Needed: 100,000 journals a year for the two main pivots of a hand clamp, two in each clamp.

- Inside pair: two arm plates, 2.5 mm thick and 8.2 mm apart, with 7 mm holes. They turn on this part, by up to 137 degrees a stroke.
- Outside pair: two plates with inner faces 13.6 mm apart. A rivet with a 4.85 mm shank passes through everything and clamps this part between them, so it doesn't turn.
- The inside pair must stay free when the rivet is closed.
- The arm is riveted up as a unit beforehand, with these parts in it; they mustn't fall out on the way to the line.
- Load: up to 7.6 kN across the axis, shared by the two arm plates.
- Life: 200,000 strokes, greased at assembly, then oiled now and then.

The rivet has to be soft to close, so this part must supply the hard running surface. It is 16MnCr5, case-hardened all over.

A length of 13.6 mm fills the space between the outside plates. The rivet squeezes the bush and not the arm, which is 13.2 mm wide and keeps 0.2 mm on each side. The journals are 6.85 mm in diameter, for 0.15 mm of play in the 7 mm holes. Pressure on them is 7,600 / (2 × 2.5 × 6.85) = 222 MPa. The bore is 5 mm.

Between the journals I upset a collar, 8.5 mm across and 8.1 mm long. It can't pass the 7 mm holes, so the arm plates hold the bush captive, and it keeps them from closing up. Cold heading forms this step without cutting, which suits the quantity.

The part in FreeCAD (millimetres):

```python
"""Bush."""

import FreeCAD as App
import Part
from FreeCAD import Vector

STRIP = 2.5
ARM_GAP = 8.2
SIDE_PLAY = 0.2
ARM_HALF = ARM_GAP / 2 + STRIP
INNER = ARM_HALF + SIDE_PLAY
PIVOT_HOLE, RIVET_D, PIN_PLAY = 7, 5, 0.15
BUSH_D = 8.5


def bush_outside(collar):
    """The ends are journals. A collar between them spaces the arm plates, and they hold it captive."""
    r, half = (PIVOT_HOLE - PIN_PLAY) / 2, ARM_GAP / 2 - 0.05
    outside = Part.makeCylinder(r, 2 * INNER, Vector(0, 0, -INNER))
    if collar:
        outside = outside.fuse(Part.makeCylinder(collar / 2, 2 * half, Vector(0, 0, -half))).removeSplitter()
    return outside


collar = BUSH_D
bore = Part.makeCylinder(RIVET_D / 2, 2 * INNER + 2, Vector(0, 0, -INNER - 1))

result = bush_outside(collar).cut(bore)
Part.show(result)
```
